- A rear bumper for a 26 kg tracked snow vehicle that sometimes backs into things at walking pace (1 m/s, so 13 J).
- It should touch before the tracks do. They stand to either side, and their cleats end 82.5 mm behind the mounting face when the tracks are level. The tracks rock by 15° either way, and with the tail fully up the cleats end 89.7 mm behind the face.
- Mounting face: flat and upright. Measured from the centre plane and from the ground, it has M4 screws at ±29.5, 154.5 high, and at ±20, 90 high.
- A 3 mm anti-roll bar crosses that face at a height of 108.4. Its two clamps, at ±22, reach from 98 to 114 high and stand about 5 mm proud with their screws.
- Two hinge pins end 2.5 mm proud of the face, at ±33 and 82 high, with clips 11 mm across. Nothing else lies behind it.
- Keep 65 mm clear of the ground.
- Temperatures down to -20 °C, wet; 50 a year.

A knock of 13 J is better bent away than resisted, so the hoop is an open loop of solid nylon bars. Sintered PA12 gives the bent bars and their pads in one piece, without a tool for 50 a year.

Two 10 mm bars run back from the upper screws and two 9 mm bars from the lower ones. The lower pair sweeps up in a wide bend to meet the upper pair at a 9.6 mm cross bar. The rearmost point lies 93.5 mm behind the face, 11 mm beyond the cleats of a level track. The rocking tracks set this length: when a track's tail is fully up, the loop still stands 3.8 mm beyond its cleats and touches first. A loop 5 mm shorter would clear a level track by 6 mm, but the cleats of the rocked one would stand 1.2 mm beyond it.

Four separate pads, 5 mm thick, spread the screws' load. They leave the anti-roll bar and its clamps free between them. The lowest pad ends 74 mm above the ground. The upper bars also carry two lugs with 8 mm holes and two small bosses with 3 mm holes. The loop doesn't spring back from the full knock. Its bars have 38 cm³, and even if they were bent to 48 MPa along their whole length, they would store only 48² / (8 x 1650) x 38 000 = 6600 N mm, or 6.6 J. The rest bends them for good or breaks them, so the hoop is looked over after such a knock, and changed if it is bent or cracked. Whether the loop takes the full knock in the cold without breaking has to be tested.

CAD program (FreeCAD, mm):

```python
"""Hoop. x runs rearward, and the mounting face lies at x = 48; y is measured from the centre plane, z from the ground."""

import FreeCAD as App
import Part
from FreeCAD import Vector
from math import cos, tan

X, Y, Z = Vector(1, 0, 0), Vector(0, 1, 0), Vector(0, 0, 1)
LEFT, RIGHT = -1, 1
SIDES = {LEFT: "left", RIGHT: "right"}

CLEAR = {2.5: 2.9, 3: 3.4, 4: 4.5, 5: 5.5, 6: 6.6}  # ISO 273, medium
PIN_SPAN = dict(long=100, upper=70, outer=40)
R_LOWER_X = -52
BULKHEAD_X = (38, R_LOWER_X + PIN_SPAN["long"])
HOOP_TOP = (29.5, 154.5)
HOOP_FOOT = (20, 90)
HOOP_PAD = 5


def slot(x, a, b, w):
    """The face of a slot at x, between the centres a and b (y, z)."""
    a, b = Vector(x, *a), Vector(x, *b)
    u = (b - a).normalize() * (w / 2)
    n = u.cross(X)
    return Part.Face(Part.Wire([
        Part.LineSegment(a + n, b + n).toShape(),
        Part.Arc(b + n, b + u, b - n).toShape(),
        Part.LineSegment(b - n, a - n).toShape(),
        Part.Arc(a - n, a - u, a + n).toShape(),
    ]))


def rod(a, b, d):
    a, b = Vector(*a), Vector(*b)
    return Part.makeCylinder(d / 2, (b - a).Length, a, b - a)


def tube(points, d, bend):
    """A round member along a line with bent corners."""
    points = [Vector(*p) for p in points]
    edges, start = [], points[0]
    for before, corner, after in zip(points, points[1:], points[2:]):
        u = (corner - before).normalize()
        v = (after - corner).normalize()
        half = u.getAngle(v) / 2
        first = corner - u * (bend * tan(half))
        last = corner + v * (bend * tan(half))
        crown = corner + (v - u).normalize() * (bend / cos(half) - bend)
        edges.append(Part.LineSegment(start, first).toShape())
        edges.append(Part.Arc(first, crown, last).toShape())
        start = last
    edges.append(Part.LineSegment(start, points[-1]).toShape())
    profile = Part.Wire(Part.Circle(points[0], points[1] - points[0], d / 2).toShape())
    return Part.Wire(edges).makePipeShell([profile], True, False)


def knob(point, d):
    ball = Part.makeSphere(d / 2)
    ball.Placement = App.Placement(Vector(*point), App.Rotation(X, 20) * App.Rotation(Y, 35))
    return ball


def drilled(part, points, along, d, depth):
    """Cuts a round hole at each point."""
    for p in points:
        part = part.cut(Part.makeCylinder(d / 2, depth, Vector(*p), along))
    return part


def make_hoop():
    x0, (top_y, top_z), (foot_y, foot_z) = BULKHEAD_X[1], HOOP_TOP, HOOP_FOOT
    members = []
    for s in SIDES:
        members += [
            slot(x0, (s * top_y, top_z), (s * (top_y + 3), top_z - 12), 12).extrude(X * HOOP_PAD),
            slot(x0, (s * foot_y, foot_z), (s * (foot_y + 1), foot_z - 10), 11).extrude(X * HOOP_PAD),
            tube([(x0 + 2, s * 33, top_z - 12), (x0 + 14, s * 39, top_z - 12), (80, s * 40, 162.5), (135, s * 36, 163)], 10, 10),
            tube([(x0 + 2, s * 21, foot_z - 10), (x0 + 14, s * 24, foot_z - 9), (131, s * 30, 90), (136, s * 30, 162)], 9, 32),
            rod((118, s * 43, 157.5), (118, s * 43, 168.6), 16),
            rod((84, s * 34, 159), (84, s * 34, 167.6), 9),
            knob((135.5, s * 35, 163), 12),  # ends beyond the cleats of a track whose tail is fully up
        ]
    members.append(rod((136, -34, 163), (136, 34, 163), 9.6))

    part = members[0]
    for member in members[1:]:
        part = part.fuse(member)
    part = part.removeSplitter()

    for s in SIDES:
        part = drilled(part, [(118, s * 44, 150)], Z, 8, 30)
        part = drilled(part, [(84, s * 33.5, 150)], Z, 3, 30)
        part = drilled(part, [(x0, s * top_y, top_z), (x0, s * foot_y, foot_z)], X, CLEAR[4], HOOP_PAD)
    return part


result = make_hoop()
Part.show(result)
```
